A drone's landing legs are tied in pairs by a crossbar. At each joint two shells close round both tubes from either side; design the one on the −y side.

Datum: the leg's axis where the crossbar's axis meets it; x along the crossbar, z upward and square to it in the plane of both tubes, which leans 23.5° from the vertical at the tail and 31° at the nose.

- Leg: 28 mm tube, its top leaning toward +x by 5.6° at the tail and 7.7° at the nose. One part must fit both.
- Crossbar: 24 mm tube, starting at x 20.
- M4 bolts run along y through the leg at x 0 and the crossbar at x 38, both at z 0.
- The opposite shell stops 0.4 mm short of the plane y = 0.
- A hard landing puts up to 500 N along the crossbar, either way.
- Outdoors, wet with fertiliser.
- 12,000 a year.

Two leg angles and one part: I set the leg's seat at 6.7°, midway, and waist it. It has the tube's 14 mm radius in the middle and opens by 0.6 mm toward each end, which lets the leg lean about a degree either way.

The shell is moulded in glass-filled nylon, which fertiliser does not corrode, and draws straight off along y. Walls are 3.5 mm round the crossbar and at the middle of the leg's seat, thinning to 2.9 mm at that seat's ends. It stops 0.4 mm short of the middle plane, so the bolts pull the shells onto the tubes before they meet each other.

Both M4 bolts pass through bosses, about 10 mm across at the end, that give their heads or nuts a flat seat. The bolt through the crossbar carries the 500 N positively, without relying on grip. Two ears in the corners between leg and bar take M3 screws, which hold the shells together beside the leg, where the M4 bolts do not reach.

CAD program (build123d, mm):

```python
"""Right tee shell. One of two halves that the bolts draw onto the leg and the crossbar."""

import math
from collections import namedtuple
from build123d import *

X, Y, Z = Vector(1, 0, 0), Vector(0, 1, 0), Vector(0, 0, 1)
CUT = Mode.SUBTRACT
PITCH = {3: 0.5, 4: 0.7, 5: 0.8, 6: 1.0, 8: 1.25}
CLEAR = {3: 3.4, 4: 4.5, 5: 5.5, 6: 6.6, 8: 9.0}
SUNK_D = 13.44  # head of an ISO 10642 M6 screw
LEG_D = 28
TEE_D = 35
TEE_HALF = 28
TEE_BRANCH = 52
TEE_BOLT = 38
TEE_LEAN = 6.7
CROSSBAR_D = 24
Bore = namedtuple("Bore", "at along d depth kind", defaults=["drill"])


def point(frame, x=0, y=0, z=0):
    return (frame * Pos(x, y, z)).position


def way(frame, direction):
    return point(frame, *direction) - frame.position


def slope(degrees):
    return math.tan(math.radians(degrees))


def anticlockwise(points):
    area = sum(a[0] * b[1] - b[0] * a[1] for a, b in zip(points, [*points[1:], points[0]]))
    return list(points if area > 0 else points[::-1])


def rounded(points, r=0):
    """For each corner of a polygon: where its arc starts, its middle, its end, and its radius (negative for a right turn)."""
    arcs = []
    for a, b, c in zip([points[-1], *points], points, [*points[1:], points[0]]):
        p, radius = Vector(b[:2]), b[2] if len(b) > 2 else r
        u, v = (Vector(a[:2]) - p).normalized(), (Vector(c[:2]) - p).normalized()
        half = math.radians(u.get_angle(v)) / 2
        middle = p + (u + v).normalized() * (radius / math.sin(half) - radius) if radius else p
        arcs.append((p + u * radius / math.tan(half), middle, p + v * radius / math.tan(half), math.copysign(radius, v.cross(u).Z)))
    return arcs


def outline(points, plane=Plane.XY, r=0):
    """The sketch of a polygon on a plane; a third number rounds that corner."""
    arcs, edges = rounded(anticlockwise(points), r), []
    for (start, middle, end, radius), following in zip(arcs, [*arcs[1:], arcs[0]]):
        if radius:
            edges.append(Edge.make_three_point_arc(start, middle, end))
        edges.append(Edge.make_line(end, following[0]))
    return plane * Face(Wire(edges))


def corners(x0, x1, y0, y1):
    return [(x0, y0), (x1, y0), (x1, y1), (x0, y1)]


def boss(at, along, d, length, draft=0, mode=Mode.ADD):
    """A round boss or pocket, narrowing by the draft."""
    foot = (Align.CENTER, Align.CENTER, Align.MIN)
    with Locations(Plane(Vector(at), z_dir=along)):
        if draft:
            Cone(d / 2, d / 2 - length * slope(draft), length, align=foot, mode=mode)
        else:
            Cylinder(d / 2, length, align=foot, mode=mode)


def spun(profile, frame=Location(), mode=Mode.ADD):
    """A profile of (radius, height) revolved about the frame's z."""
    revolve(outline(profile, Plane(frame * Location(Plane.XZ))), Axis(frame.position, way(frame, Z)), mode=mode)


def drill(bores):
    """Threads are drawn at their major diameter; under a blind one the tap drill runs on."""
    hole = lambda b, d, depth: Solid.make_cylinder(d / 2, depth, Plane(Vector(b.at), z_dir=b.along))
    holes = [hole(b, b.d, b.depth) for b in bores]
    holes += [hole(b, round(b.d - PITCH[b.d], 1), b.depth + 3 * PITCH[b.d]) for b in bores if b.kind == "blind tap"]
    holes += [Solid.make_cone(SUNK_D / 2 + 0.5, b.d / 2, (SUNK_D - b.d) / 2 + 0.5, Plane(b.at - b.along * 0.5, z_dir=b.along)) for b in bores if b.kind == "sunk"]
    if holes:
        add(holes, mode=CUT)


TEE_LEG = Rot(0, TEE_LEAN, 0)
TEE_SEAT, TEE_GAP, TEE_EAR_T = TEE_D / 2 + 0.5, 0.8, 2.9
TEE_EARS = [point(TEE_LEG, 21.5, 0, z) for z in (23.5, -20)]


def tee_seats():
    """The leg's seat is waisted, as tail and nose legs lean two degrees apart."""
    r, half = LEG_D / 2, TEE_HALF + 0.2
    with BuildPart() as seats:
        spun([(0, -half), (r + 0.6, -half), (r, 0), (r + 0.6, half), (0, half)], TEE_LEG * Rot(0, 0, 180))
        boss((0, 0, 0), X, CROSSBAR_D, TEE_BRANCH)
    return seats.part


hand = -1

ends = [point(TEE_LEG, x, 0, z) for x, z in ((20, TEE_HALF), (-20, TEE_HALF), (-20, -TEE_HALF), (20, -TEE_HALF))]
with BuildPart() as tee:
    boss(point(TEE_LEG, z=-40), way(TEE_LEG, Z), TEE_D, 80)
    boss((0, 0, 0), X, CROSSBAR_D + 7, TEE_BRANCH + 1)
    for x in (0, TEE_BOLT):
        boss((x, 0, 0), Y * hand, 11.5, TEE_SEAT, draft=2)
    for p in TEE_EARS:
        extrude(outline(corners(p.X - 9, p.X + 4.5, p.Z - 4, p.Z + 4), Plane.XZ, 3.5), -hand * TEE_EAR_T, taper=2)
    plan = [*[(p.X, p.Z) for p in ends], (TEE_BRANCH, -20), (TEE_BRANCH, 20)]
    extrude(outline(plan, Plane.XZ.offset(-hand * TEE_GAP / 2)), -hand * 20, taper=1, mode=Mode.INTERSECT)
    add(tee_seats(), mode=CUT)
    drill([Bore((x, 0, 0), Y * hand, CLEAR[4], TEE_SEAT) for x in (0, TEE_BOLT)] + [Bore(p, Y * hand, CLEAR[3], TEE_EAR_T) for p in TEE_EARS])

result = tee.part
```
